Connect a robot's forearm to the output of the reducer that rolls it.

Datum: the reducer's output face and axis.

- Reducer output: 97 mm across, standing 4 mm proud of its fixed case, with twelve M5 threads on a 72 mm circle from 15°.
- Forearm flange: seats 11 mm ahead of the datum. It is 126 mm across with a 60 mm pilot bore, 5 mm deep, and sixteen 6.6 mm holes for M6 on a 110 mm circle from 0°. A 4 mm dowel sits on that circle at 101.25°.
- The forearm's tube, 89 mm across, covers the inner screws once fitted.
- A fixed plastic tube, 22 mm across, ends 10 mm ahead of the datum and must be kept centred.
- The fixed housing round the reducer ends 3 mm behind the datum.
- Loads: 216 N m peak about the axis, about 190 N m across it.
- A visible zero mark, which at zero lines up with a 4 mm slot in the housing's front face at 180°. 400 a year.

The reducer's screws lie under the forearm's tube, so one screw circle cannot serve both sides. This disc is screwed to the reducer first; the forearm then bolts on from outside.

It is turned from C45, which gives strong M6 threads in little depth. The disc is 11 mm thick and 136 mm across, which leaves 10 mm of steel outside the M6 threads.

A 2.5 mm rim at the back centres it on the 97 mm output and stays 1.5 mm off the fixed case and 0.5 mm off the housing. A 60 mm spigot, 3 mm high, centres the forearm.

The M5 heads are sunk 5.5 mm, below the joint face. At 7 kN each they grip 12 × 7 kN × 0.12 × 36 mm = 360 N m, above the 216 N m peak. The sixteen M6 threads run right through, 13.5 mm with the rim.

The 22.5 mm centre bore leaves the plastic tube 0.25 mm of play all round. A slot in the edge marks zero. The outside is painted.

The model, in FreeCAD:

```python
"""Roll hub."""

import math
import FreeCAD as App
import Part
from FreeCAD import Vector

PLAY = 0.04  # off the diameter of pilots and slip fits
TIGHT = 0.02  # interference of dowels
CLEARANCES = {3: 3.4, 4: 4.5, 5: 5.5, 6: 6.6, 8: 9, 10: 11, 12: 13.5}
SINKS = {4: 8, 5: 10, 6: 11, 8: 15, 10: 18, 12: 20}
MARK_D, MARK_DEPTH = 4, 1.5  # zero marks: an axis is at zero when a key lies in the two slots across its joint


def polar(r, angle):
    return r * math.cos(math.radians(angle)), r * math.sin(math.radians(angle))


def circle_of(d, count, start=0):
    return [polar(d / 2, start + 360 * k / count) for k in range(count)]


ROLL_REDUCER_OUTPUT_D = 97
ROLL_REDUCER_OUTPUT_PCD, ROLL_REDUCER_OUTPUT_COUNT, ROLL_REDUCER_OUTPUT_SCREW = 72, 12, 5
J4_OUTPUT_X = -24
DOWEL_D = 4
DOWEL_L = 12
TUBE_D = 22
FLANGE_T = 13
FLANGE_BORE = 60
ROLL_HUB_R, ROLL_HUB_T, ROLL_HUB_LIP, ROLL_HUB_SPIGOT = 68, -J4_OUTPUT_X - FLANGE_T, 2.5, 3
FLANGE_POINTS = circle_of(110, 16)
FLANGE_PIN_AT = [polar(55, 90 + 180 / len(FLANGE_POINTS))]


def drill(points, d, depth):
    """Cylinders that cut holes down from the hub's flange face."""
    return [Part.makeCylinder(d / 2, depth + 0.5, Vector(x, y, ROLL_HUB_T - depth)) for x, y in points]


def spin(points):
    """Revolves a profile of (radius, height) about the z axis."""
    corners = [Vector(r, 0, z) for r, z in points]
    face = Part.Face(Part.makePolygon(corners + corners[:1]))
    return face.revolve(Vector(0, 0, 0), Vector(0, 0, 1), 360)


SLIP = PLAY / 2
TUBE_GUIDE_R = TUBE_D / 2 + 0.25  # the hub keeps the plastic tube's free end centred

# (radius, z), z rising
outside = [
    (ROLL_HUB_R - 0.5, -ROLL_HUB_LIP),
    (ROLL_HUB_R, 0.5 - ROLL_HUB_LIP),
    (ROLL_HUB_R, ROLL_HUB_T - 1),
    (ROLL_HUB_R - 1, ROLL_HUB_T),
    (FLANGE_BORE / 2 - SLIP, ROLL_HUB_T),
    (FLANGE_BORE / 2 - SLIP, ROLL_HUB_T + ROLL_HUB_SPIGOT - 0.5),
    (FLANGE_BORE / 2 - 0.5, ROLL_HUB_T + ROLL_HUB_SPIGOT),
]
inside = [
    (ROLL_REDUCER_OUTPUT_D / 2 + 0.5, -ROLL_HUB_LIP),
    (ROLL_REDUCER_OUTPUT_D / 2, 0.5 - ROLL_HUB_LIP),
    (ROLL_REDUCER_OUTPUT_D / 2, 0),
    (TUBE_GUIDE_R + 1, 0),
    (TUBE_GUIDE_R, 1),
    (TUBE_GUIDE_R, ROLL_HUB_T),
    (TUBE_GUIDE_R + ROLL_HUB_SPIGOT, ROLL_HUB_T + ROLL_HUB_SPIGOT),
]
hub = spin(outside + inside[::-1])

# A zero mark down the outside of the round rim
mark_x = -(ROLL_HUB_R + MARK_D / 2 - MARK_DEPTH)
hub = hub.cut(Part.makeCylinder(MARK_D / 2, 8 + 0.5, Vector(mark_x, 0, -ROLL_HUB_LIP - 0.5)))

# Counterbored screw holes to the reducer's output
output_points = circle_of(ROLL_REDUCER_OUTPUT_PCD, ROLL_REDUCER_OUTPUT_COUNT, 15)
holes = drill(output_points, CLEARANCES[ROLL_REDUCER_OUTPUT_SCREW], ROLL_HUB_T + 0.5)
holes += drill(output_points, SINKS[ROLL_REDUCER_OUTPUT_SCREW], 5.5)

# M6 threads, tapped through
holes += drill(FLANGE_POINTS, 6, ROLL_HUB_T + ROLL_HUB_LIP + 2)

# Reamed dowel seat, and its drill
holes += drill(FLANGE_PIN_AT, DOWEL_D - TIGHT, DOWEL_L / 2 + 0.5)
holes += drill(FLANGE_PIN_AT, 3.8, DOWEL_L / 2 + 1.5)

result = hub.cut(holes)
Part.show(result)
```
